A small aiming telescope rides on a larger one. This part closes its front and holds its lens.

Datum: the front end of its tube, which is 25 mm outside and 22 mm inside.
- Against the tube's end lies a stop disc, 24.6 mm across and 0.5 mm thick, with a 12 mm hole.
- On the disc lies a lens, 24.6 mm across and 3 mm thick at its edge. Its front bulges 1.2 mm inside a flat rim 1 mm wide.
- Neither may rattle, and the lens should be shaded from stray light and dew.
- The tube slides in a ring with a 27.4 mm opening at its front; this part must stop it from sliding back through.
- The user grips this end to pull the aiming telescope out.
- Quantity: 100,000 a year, at low cost.

Trapping the stop and the lens against the tube's end saves a retaining ring. The part is a single ABS sleeve, 27 mm long, cemented over the first 7 mm of tube.

Its shoulder sits 3.5 mm ahead of the tube's end, which is the stop's 0.5 mm plus the lens's 3 mm, so pushing the sleeve home clamps both. The shoulder's opening is 22.6 mm, just where the lens's flat rim begins, so on a centred lens it bears only on that rim. The lens has 0.3 mm of play all round, and off centre the shoulder's edge can touch the foot of the bulge, which is only about 0.06 mm high there. The sleeve then sits less than 0.2° askew and still clamps the lens.

Ahead of the shoulder the sleeve runs on as a hood, about 15 mm beyond the glass, and opens to 24.4 mm. Two mould cores meet at the shoulder, and each bore widens toward its own end.

The rear 4 mm is a fluted rim, 28.8 mm across. It gives the fingers a hold and is too wide for the ring's 27.4 mm opening. Elsewhere, the shoulder apart, the wall is about 1.2 to 1.8 mm, enough for a part that carries only its lens.

The part in CadQuery (millimetres):

```python
"""Finder cell. z = 0 at the tube's front end."""

from math import cos, hypot, radians, sin, tan
import cadquery as cq

DRAFT = 0.6
PLAY = 0.2
FINDER_D = 25
CELL_SKIRT = 7
CELL_FRONT = 20
FINDER_LENS_EDGE = 3
STOP_T = 0.5


def lean(depth, angle=DRAFT):
    return depth * tan(radians(angle))


def polar(r, angle):
    return r * cos(radians(angle)), r * sin(radians(angle))


def flutes(d, count, depth):
    return [polar(d / 2 - dip, (k + step) * 360 / count) for k in range(count) for step, dip in ((-0.25, 0), (0.25, 0), (0.5, depth))]


def inset(corners, t):
    """Moves every side of a counterclockwise polygon inward by t, keeping sharp corners."""
    normals = []
    for (x0, y0), (x1, y1) in zip(corners, corners[1:] + corners[:1]):
        length = hypot(x1 - x0, y1 - y0)
        normals.append(((y0 - y1) / length, (x1 - x0) / length))
    moved = []
    for i, (x, y) in enumerate(corners):
        (ax, ay), (bx, by) = normals[i - 1], normals[i]
        k = t / (1 + ax * bx + ay * by)
        moved.append((x + k * (ax + bx), y + k * (ay + by)))
    return moved


def prism(corners, z, depth, taper=DRAFT):
    """A flat-sided solid on the polygon, narrowing upward with draft."""
    low = [cq.Vector(x, y, z) for x, y in corners]
    high = [cq.Vector(x, y, z + depth) for x, y in inset(corners, lean(depth, taper))]
    loops = [low, high]
    for i in range(len(low)):
        loops.append([low[i - 1], low[i], high[i], high[i - 1]])
    faces = [cq.Face.makeFromWires(cq.Wire.makePolygon(loop, close=True)) for loop in loops]
    return cq.Workplane(obj=cq.Solid.makeSolid(cq.Shell.makeShell(faces)))


def turned(corners):
    """Revolves (radius, height) corners about the z axis."""
    return cq.Workplane("XZ").polyline(corners).close().revolve(360, (0, 0, 0), (0, 1, 0))


r, seat = FINDER_D / 2 + PLAY / 2, STOP_T + FINDER_LENS_EDGE

grip = prism(flutes(28.8, 48, 0.3), -CELL_SKIRT, 4)
barrel = turned([
    (0, -CELL_SKIRT),
    (27.8 / 2, -CELL_SKIRT),
    (27.8 / 2 - lean(CELL_SKIRT + CELL_FRONT), CELL_FRONT),
    (0, CELL_FRONT),
])
bore = turned([
    (0, -CELL_SKIRT),
    (r + lean(CELL_SKIRT + seat), -CELL_SKIRT),
    (r, seat),
    (11.3, seat),
    (11.3, seat + 1.5),
    (12, seat + 1.5),
    (12.2, CELL_FRONT),
    (0, CELL_FRONT),
])

result = barrel.union(grip).cut(bore)
```
